- Strengthens a thin lid at its hinge and forms the heel that stops it when open. Depths are from the hinge axis, towards the lid's top.
- Lid's skirt: brass, outside radius 27 mm, straight to depth 4.5 mm and rounded inward beyond; the axis is 27.7 mm from the lid's centre.
- Two barrels, 3.4 mm across, are soldered to both skirt and leaf. The hinge is 13 mm long overall.
- Between them a 3 mm barrel, 6.3 mm long, turns and needs 0.1 mm of clearance.
- The heel meets a plate on the base whose face is 0.04 mm short of the axis and reaches to depth 5.5 mm.
- On a table the lid lies 1.3 degrees short of flat, and the stop must not touch. In the hand it must stop before 200 degrees.
- Load: 547 N·mm about the axis at the stop.
- 10,000 a year; soldered hot, then gilded.

The heel should lie as far from the axis as the plate allows, because the force falls with the distance. At a depth of 5.1 mm it is 547 / 5.1 = 107 N, and the heel still lands inside the plate's edge.

The leaf is 0.61 mm nickel silver, which stays stronger than brass after silver-soldering. With 0.05 mm of solder its face also ends 0.04 mm short of the axis. The lid therefore stops 0.08 / 5.1 rad, or 0.9 degrees, past flat, and the faces are apart when it lies on a table. The heel's last 0.6 mm stands over the skirt's rounded corner, where the gap behind it grows to 0.14 mm: solder must fill it, or the heel can bend inward.

The band covers 42 degrees, about 20 mm, at its foot and narrows to roughly the hinge's 13 mm at the top, the edge by the barrels.

It is blanked and curved; then a cove is milled through the top edge. The cove gives the soldered barrels a seat with 0.05 mm for solder, and the turning one its 0.1 mm. The point of contact may yield locally, so the stop needs a test.

The part in CadQuery (millimetres):

```python
"""Lid leaf, drawn with the lid's top down: depths run towards -z, and the leaf's top is its edge by the hinge."""

import cadquery as cq

CASE_R = 27
CENTRE_D, CENTRE_L = 3, 6.3
OUTER_D = 3.4
KNUCKLE_CHAMFER = 0.45
HINGE_Y = 27.7
SOLDER_GAP, RUNNING_GAP = 0.05, 0.1
LID_COVE = (CENTRE_D / 2 + RUNNING_GAP, OUTER_D / 2 + SOLDER_GAP)
COVE_L = 18  # runs out of the round wall at both ends
COVE_STEP = ((CENTRE_L - KNUCKLE_CHAMFER) / 2, (CENTRE_L + KNUCKLE_CHAMFER) / 2)  # it widens between the knuckles
LID_LEAF_R = CASE_R + SOLDER_GAP
LID_LEAF_T, LID_LEAF_ARC, LID_LEAF_FOOT = 0.61, 42, 5.1
LID_LEAF_TOP, LID_LEAF_TAPER = 1.3, 3.3  # it narrows to the hinge's length, and the lid's cove runs on through it


def cove(centre_r, outer_r):
    """The room of the knuckles, along x."""
    return (
        cq.Workplane("XY")
        .polyline([
            (-COVE_L / 2, 0),
            (COVE_L / 2, 0),
            (COVE_L / 2, outer_r),
            (COVE_STEP[1], outer_r),
            (COVE_STEP[0], centre_r),
            (-COVE_STEP[0], centre_r),
            (-COVE_STEP[1], outer_r),
            (-COVE_L / 2, outer_r),
        ])
        .close()
        .revolve(360, (0, 0, 0), (1, 0, 0))
    )


def band(radius, sheet, arc, top, foot):
    """A strip curved round the z axis, its middle on +y. The hinge's axis lies at z = 0."""
    return (
        cq.Workplane("YZ")
        .moveTo(radius, -foot)
        .rect(sheet, foot - top, centered=False)
        .revolve(arc, (0, 0, 0), (0, 1, 0))
        .rotate((0, 0, 0), (0, 0, 1), -arc / 2)
    )


def corners(body, sheet):
    """The edges of the leaf in hand that run through its sheet."""
    return body.edges().filter(lambda edge: abs(edge.Length() - sheet) < 0.01)


leaf = band(LID_LEAF_R, LID_LEAF_T, LID_LEAF_ARC, LID_LEAF_TOP, LID_LEAF_FOOT)
leaf = (
    corners(leaf, LID_LEAF_T)
    .filter(lambda edge: edge.Center().z > -(LID_LEAF_TOP + LID_LEAF_FOOT) / 2)
    .chamfer(LID_LEAF_TAPER)
)
leaf = corners(leaf, LID_LEAF_T).fillet(LID_LEAF_T / 2)
leaf = leaf.cut(cove(*LID_COVE).translate((0, HINGE_Y, 0)))

result = leaf
```
